- Carries the seal of a hand pump and takes the trigger's push.
- Datum: the front face that the trigger pushes; distances run rearward.
- Trigger: a rib 2.2 mm wide with a 2 mm end radius. It rolls and slides 1 mm on the face, within 0.5 mm of the axis; 100 N at worst.
- Cylinder: mouth at 12 mm at rest, 10.2 mm bore, narrowing to 9.9 mm at 14.7 mm inside. Stroke 8 mm.
- Silicone seal, plugged in from behind: stem 5.8 mm across from 11.5 to 16.5, base 8.1 mm across from 16.5 to 18.7. Its lips run in the bore behind that, at 13 bar, and must not be squeezed forward past the piston.
- Wetted by water and diluted cleaners.
- 1,000,000 a year.

The soft seal needs a firm back close to the bore. A full round land, 9.7 mm across and 6.3 mm long, gives it that and guides the piston; at the end of the stroke it still has about 0.1 mm a side.

Ahead of the land is an 8 mm rod, cored from behind to keep the wall near 1.3 mm. Its ring alone carries the 100 N at under 4 MPa (100 N / 27 mm²). The nose is closed, flat and 1.6 mm thick, so the trigger's rib can slide on it. Inside, a cross with 1.2 mm blades ends at 11.5 mm and backs the seal's stem.

The sockets are 5.6 and 8.0 mm across, slightly under the seal's sizes, so that it grips. It is injection moulded in polypropylene with one core pin, and gated on the nose, 2.3 mm off the axis, because a gate mark on the land could foul the bore, and one in the middle of the nose would lie under the trigger's rib, which reaches 1.2 mm from the axis.

The part in CadQuery (millimetres):

```python
"""Piston. z runs rearward along the axis; the front face, from which the brief measures, is at z = -18."""

import cadquery as cq

CORE_DRAFT = 0.6
PISTON_R = 4
PISTON_NOSE = -18
BORE_R = 5
SEAL_FLOOR = 1.5
SEAL_STEM_R = 2.8
SEAL_STEM = 5
SEAL_BASE_R = 4
GUIDE_R, GUIDE_FRONT, GUIDE_REAR, CROSS_W = BORE_R - 0.15, -5.6, 0.7, 1.2


def turned(*profile):
    """A solid of revolution about z through points (r, z)."""
    return cq.Workplane("XZ").polyline(profile).close().revolve(360, (0, 0, 0), (0, 1, 0))


rear, floor = -SEAL_FLOOR, PISTON_NOSE + 1.6
guide = [(GUIDE_R - 0.07, GUIDE_FRONT), (GUIDE_R, GUIDE_REAR), (SEAL_BASE_R, GUIDE_REAR), (SEAL_BASE_R, rear)]  # runs in the bore and backs the seal
piston = turned((0, PISTON_NOSE), (PISTON_R - 0.1, PISTON_NOSE), (PISTON_R + 0.1, GUIDE_FRONT - 0.4), *guide,
                (SEAL_STEM_R, rear), (SEAL_STEM_R - 0.2, floor), (0, floor))
piston = piston.faces("<Z").edges().fillet(0.6)
for turn in (0, 90):  # a cross that backs the seal's stem
    web = (
        cq.Workplane("XY", origin=(0, 0, floor))
        .rect(2 * SEAL_STEM_R + 1, CROSS_W)
        .extrude(rear - SEAL_STEM - floor, taper=CORE_DRAFT)
        .rotate((0, 0, 0), (0, 0, 1), turn)
    )
    piston = piston.union(web)

result = piston
```
